Under each long edge of a crawler's side beam runs a ledge that carries one end of six track rollers and two chain guides. 400 are needed a year, for left and right alike.

Measured along from the beam's rear end plate, and across from the track's middle:
- The beam's wall, 8 mm thick with its outside at 140 mm, stands on the ledge for 1,597 mm.
- Roller centres lie at 97 mm and every 235 mm after. Each roller's foot is 120 mm long, spans 77 to 117 mm across, and has two M14 × 35 screws at ±47 mm, 100 mm across, through 20 mm of foot.
- Guide centres lie at 567 and 1,467 mm, with M14 × 25 screws at ±102 mm, 122 mm across, through 8 mm.
- The rollers turn between the two ledges and reach 76 mm across. Outward there is room to 170 mm.
- One foot may press up with 10.5 kN.
- Outdoors, in mud.

The foot presses up 32 mm inside the wall, so the ledge bends: 10.5 kN × 32 mm over the foot's 120 mm. At 15 mm thick that gives 336,000 / 4,500 = 75 MPa, comfortable for S355. The same 15 mm is what an M14 × 35 screw has left after a 20 mm foot, so the thread is used fully.

The strip is laser-cut, 73 mm wide and 1,597 mm long. Its inner edge at 82 mm clears the turning rollers by 6 mm. The outer edge at 155 mm leaves a 15 mm step outside the wall for a fillet weld.

All sixteen holes go right through, so one plate turned over serves the other hand. They are drilled and tapped after welding, since a weld this long would pull finished holes out of line with the rollers.

CAD program (CadQuery, mm):

```python
"""Roller flange. x runs outward from the track's middle, y forward from the sprocket's axis, which lies 268 mm behind the ledge's rear end."""

import cadquery as cq

LEFT, RIGHT = -1, 1
SIDES = BOTH = (LEFT, RIGHT)
BEAM_REAR = 268
BEAM_FRONT = 1865
FLANGE_IN, FLANGE_OUT, FLANGE_T = 82, 155, 15
ROLLER_Y = [365 + 235 * k for k in range(6)]
EAR_HOLE = 47
ROLLER_SCREW_U = 100
GUIDE_Y = (ROLLER_Y[2], 1735)
GUIDE_SCREW = (122, 102)
ROLLER_SCREWS = [(ROLLER_SCREW_U, y + s * EAR_HOLE) for y in ROLLER_Y for s in BOTH]
GUIDE_SCREWS = [(GUIDE_SCREW[0], y + s * GUIDE_SCREW[1]) for y in GUIDE_Y for s in BOTH]

flange = (
    cq.Workplane("XY")
    .moveTo(FLANGE_IN, BEAM_REAR)
    .rect(FLANGE_OUT - FLANGE_IN, BEAM_FRONT - BEAM_REAR, centered=False)
    .extrude(FLANGE_T / 2, both=True)
    .faces(">Z")
    .workplane(origin=(0, 0, 0))
    .pushPoints(ROLLER_SCREWS + GUIDE_SCREWS)
    .hole(14)  # M14
)

result = flange
```
